- Housing of an air gripper: forms the cylinder and carries two swinging jaws. It rides on an arm, so keep it light. 300 a year.
- Datum: centre of the underside; x runs from jaw to jaw.
- Flange below: Ø12.55 × 2.5 pilot. At x, y = ±14.3, two #10-32 screws reach 8.3 mm in on one diagonal, two Ø4.77 dowels 6.35 mm on the other.
- Piston: bore Ø25.4, floor at z 9.9, seal working up to z 26.
- Gland: Ø26.46 from z 29.5, flange Ø28.4 resting at z 34.5, 1-1/8 inch internal ring from z 35.8. Seals enter at up to Ø27.3.
- Jaws: 19.05 wide, reaching 6.3 below pivots at x ±17.5, z 47.25. Bushes Ø4.80 × 6.35 each side, 190 N each.
- Two #10-32 air fittings on one side; two #8-32 bracket screws, 14.3 apart, near the jaws.
- 7 bar; 10 bar in a fault.

Low mass and a sealed bore point to 6061-T6, milled from bar and hard anodised. The cylinder and the gland's seat are bored 0.04 mm large, and the coating closes them to size.

The piston and the gland enter from the jaw end, down a Ø29.4 throat. The ring groove lies in a 28.6 mm step that the seals pass without touching, and 30° cones then lead them in.

The barrel is 38.1 mm square. At x 17.5 that would leave 1.55 mm beside the pivot's axis, less than the bush's radius, so the head widens to 44.45 mm. The jaw slot is 19.2 mm wide and its floor lies at z 40, 0.95 mm below the jaws' sweep.

The air ports lie 12.7 mm off the centre line, where the wall beside the bore is deep enough for 7.5 mm holes. Passages of 1.5 mm slant from there to both ends of the cylinder. The corner below the ports gets a dowel, because a 12.5 mm screw hole would cut into the lower port.

The model, in build123d:

```python
"""Body."""

from collections import namedtuple
from math import cos, radians, tan
from build123d import *

IN = 25.4
EDGE = 0.3  # broken edges
LEAD = 0.5  # lead-in of bores, spigots and shaft ends
DRILL_POINT = 140
Thread = namedtuple("Thread", "d pitch core clear")
NO10 = Thread(0.190 * IN, IN / 32, 4.05, 5.1)  # #10-32 UNF
NO8 = Thread(0.164 * IN, IN / 32, 3.45, 4.4)  # #8-32 UNC
MOUTH = 0.2  # countersink of tapped and drilled holes
DOWEL_CORE = 4.55
DOWEL_TIGHT = 4.75
DOWEL_DEPTH, DOWEL_DRILL = IN / 4, 7.5  # the dowel stops where the reamer ends
BOLT_XY = 14.3
BOLTS = [(BOLT_XY, -BOLT_XY), (-BOLT_XY, BOLT_XY)]
FLANGE_DOWELS = [(x, -y) for x, y in BOLTS]  # on the other diagonal
BOLT_TAP, BOLT_DRILL = 10.2, 12.5
PILOT_D = IN / 2
PILOT_DEPTH = 3
BODY_W, HEAD_W = 1.5 * IN, 1.75 * IN
BODY_H, HEAD_Z = 52, 33
SLOT_Z, SIDE_PLAY = 40, 0.15
PIVOT_X, PIVOT_Z = 17.5, 47.25
BRACKET_X, BRACKET_Z = (-5 / 16 * IN, IN / 4), BODY_H - IN / 4  # two spare #8-32 holes; the pair stands off the centre line
PORT_Y, PORT_Z = -IN / 2, (12.8, 27.1)  # #10-32 air ports: the lower opens the jaws, the upper closes them
PORT_TAP, PORT_DRILL = 5.5, 7.5
PASSAGE_D, PASSAGE_L = 1.5, 15
PASSAGE_ANGLE, PASSAGE_SPLAY, PASSAGE_CROSS = 15, 10, 4  # each slants toward the bore and away from the piston, and crosses its port's axis so deep
THROAT_D = 29.4  # the way in for piston and gland; it scallops both cheeks
STEP_D = 1.125 * IN  # takes the retaining ring; wider than the seals, which pass its groove untouched
SEAT_D, SEAT_Z = 26.5, 27.4  # the gland's seat; the upper passage opens into it, so that no seal rubs its edge
BORE_D = IN
HARDCOAT = 0.04  # cylinder and seat are bored so much larger, and the hard anodising closes them to size
SEAL_LEAD = 30  # flank of the cones that the seals pass
GROOVE_D, GROOVE_W = 30.4, 1.47  # groove for a 1-1/8 inch internal ring (ASME B18.27, NA2-112)
BUSH_D = 3 / 16 * IN
JAW_W = 3 / 4 * IN
STROKE = 3.6  # the piston's way out from closed jaws, until the rubber bumper on it meets the flange of the gland's bush
OVERTRAVEL = 2  # the piston runs so much further in when the jaws carry no gripping blocks
PISTON_H = 11.5
BUMPER_T = 1.5
GLAND_Z = 29.5
GLAND_H = 6.3
GLAND_FLANGE_T = 1.3
GUIDE_FLANGE_T = 1
SLOT_W = JAW_W + SIDE_PLAY
PISTON_Z = GLAND_Z - GUIDE_FLANGE_T - BUMPER_T - STROKE - PISTON_H
FLOOR_Z = PISTON_Z - OVERTRAVEL
GROOVE_Z = GLAND_Z + GLAND_H
LEDGE_Z = GROOVE_Z - GLAND_FLANGE_T
PASSAGE_WAYS = [(1, tan(radians(PASSAGE_ANGLE)), side * tan(radians(PASSAGE_SPLAY)) / cos(radians(PASSAGE_ANGLE))) for side in (-1, 1)]
PASSAGES = [((-BODY_W / 2, PORT_Y - PASSAGE_CROSS * way[1], z - PASSAGE_CROSS * way[2]), way) for z, way in zip(PORT_Z, PASSAGE_WAYS)]
UP = (Align.CENTER, Align.CENTER, Align.MIN)
DOWN = (Align.CENTER, Align.CENTER, Align.MAX)


def point_length(d):
    return d / 2 / tan(radians(DRILL_POINT / 2))


def cone_length(step, flank=SEAL_LEAD):
    """Length of a seal's lead-in that narrows by step on the radius."""
    return step / tan(radians(flank))


def facing(origin, normal):
    """A place on a face, its z along the given normal: out of the metal, but into it for the air passages."""
    return Plane(origin, z_dir=normal).location


def countersink(d, size=MOUTH):
    Cone(d / 2, d / 2 + size, size, align=DOWN, mode=Mode.SUBTRACT)


def drilled(d, depth):
    Cylinder(d / 2, depth, align=DOWN, mode=Mode.SUBTRACT)
    with Locations((0, 0, -depth)):
        Cone(0, d / 2, point_length(d), align=DOWN, mode=Mode.SUBTRACT)


def tapped(thread, full, depth):
    """A blind hole with its full thread and its drilled depth."""
    drilled(thread.core, depth)
    Cylinder(thread.d / 2, full, align=DOWN, mode=Mode.SUBTRACT)
    countersink(thread.d)


def dowel_seat():
    """A blind hole, reamed tight for a locating dowel."""
    drilled(DOWEL_CORE, DOWEL_DRILL)
    Cylinder(DOWEL_TIGHT / 2, DOWEL_DEPTH, align=DOWN, mode=Mode.SUBTRACT)
    countersink(DOWEL_TIGHT, EDGE)


bore, seat, step, throat = (BORE_D + HARDCOAT) / 2, (SEAT_D + HARDCOAT) / 2, STEP_D / 2, THROAT_D / 2
with BuildPart() as body:
    with BuildSketch() as barrel:
        Rectangle(BODY_W, BODY_W)
        chamfer(barrel.vertices(), EDGE)
    extrude(amount=HEAD_Z)
    with BuildSketch(Plane.XY.offset(HEAD_Z)) as head:
        Rectangle(HEAD_W, BODY_W)
        chamfer(head.vertices(), EDGE)
    extrude(amount=BODY_H - HEAD_Z)
    ends = body.faces().sort_by(Axis.Z)
    chamfer(ends[0].edges() + ends[-1].edges(), EDGE)
    # Jaw slot, with a lead-in at both ends
    with BuildSketch(Plane.XY.offset(SLOT_Z)):
        Rectangle(HEAD_W, SLOT_W)
        with GridLocations(HEAD_W, SLOT_W, 2, 2):
            RegularPolygon(EDGE, 4)
    extrude(amount=BODY_H - SLOT_Z, mode=Mode.SUBTRACT)
    # Cylinder, gland seat, the step with its ring groove, and the throat; a cone leads into each but the throat
    with BuildSketch(Plane.XZ):
        Polygon((0, FLOOR_Z), (bore, FLOOR_Z), (bore, SEAT_Z - cone_length(seat - bore)), (seat, SEAT_Z),
                (seat, LEDGE_Z - cone_length(LEAD)), (seat + LEAD, LEDGE_Z), (step, LEDGE_Z),
                (step, GROOVE_Z), (GROOVE_D / 2, GROOVE_Z), (GROOVE_D / 2, GROOVE_Z + GROOVE_W), (step, GROOVE_Z + GROOVE_W),
                (step, SLOT_Z - cone_length(throat - step)), (throat, SLOT_Z), (throat, BODY_H), (0, BODY_H), align=None)
    revolve(axis=Axis.Z, mode=Mode.SUBTRACT)
    # Bush seats, in line through both cheeks
    with Locations(*[facing((x, side * BODY_W / 2, PIVOT_Z), (0, side, 0)) for x in (-PIVOT_X, PIVOT_X) for side in (-1, 1)]):
        Cylinder(BUSH_D / 2, BODY_W / 2, align=DOWN, mode=Mode.SUBTRACT)
        countersink(BUSH_D)
    # Spare holes through the front cheek, for a bracket
    with Locations(*[facing((x, -BODY_W / 2, BRACKET_Z), (0, -1, 0)) for x in BRACKET_X]):
        Cylinder(NO8.d / 2, BODY_W / 2, align=DOWN, mode=Mode.SUBTRACT)
        countersink(NO8.d)
    # Air ports, and their passages into the two ends of the cylinder
    with Locations(*[facing((-BODY_W / 2, PORT_Y, z), (-1, 0, 0)) for z in PORT_Z]):
        tapped(NO10, PORT_TAP, PORT_DRILL)
    with Locations(*[facing(start, way) for start, way in PASSAGES]):
        Cylinder(PASSAGE_D / 2, PASSAGE_L, align=UP, mode=Mode.SUBTRACT)
    # Underside: pilot pocket, bolt holes and dowel seats
    with Locations(facing((0, 0, 0), (0, 0, -1))):
        Cylinder(PILOT_D / 2, PILOT_DEPTH, align=DOWN, mode=Mode.SUBTRACT)
        countersink(PILOT_D, LEAD)
    with Locations(*[facing((x, y, 0), (0, 0, -1)) for x, y in BOLTS]):
        tapped(NO10, BOLT_TAP, BOLT_DRILL)
    with Locations(*[facing((x, y, 0), (0, 0, -1)) for x, y in FLANGE_DOWELS]):
        dowel_seat()

result = body.part
```
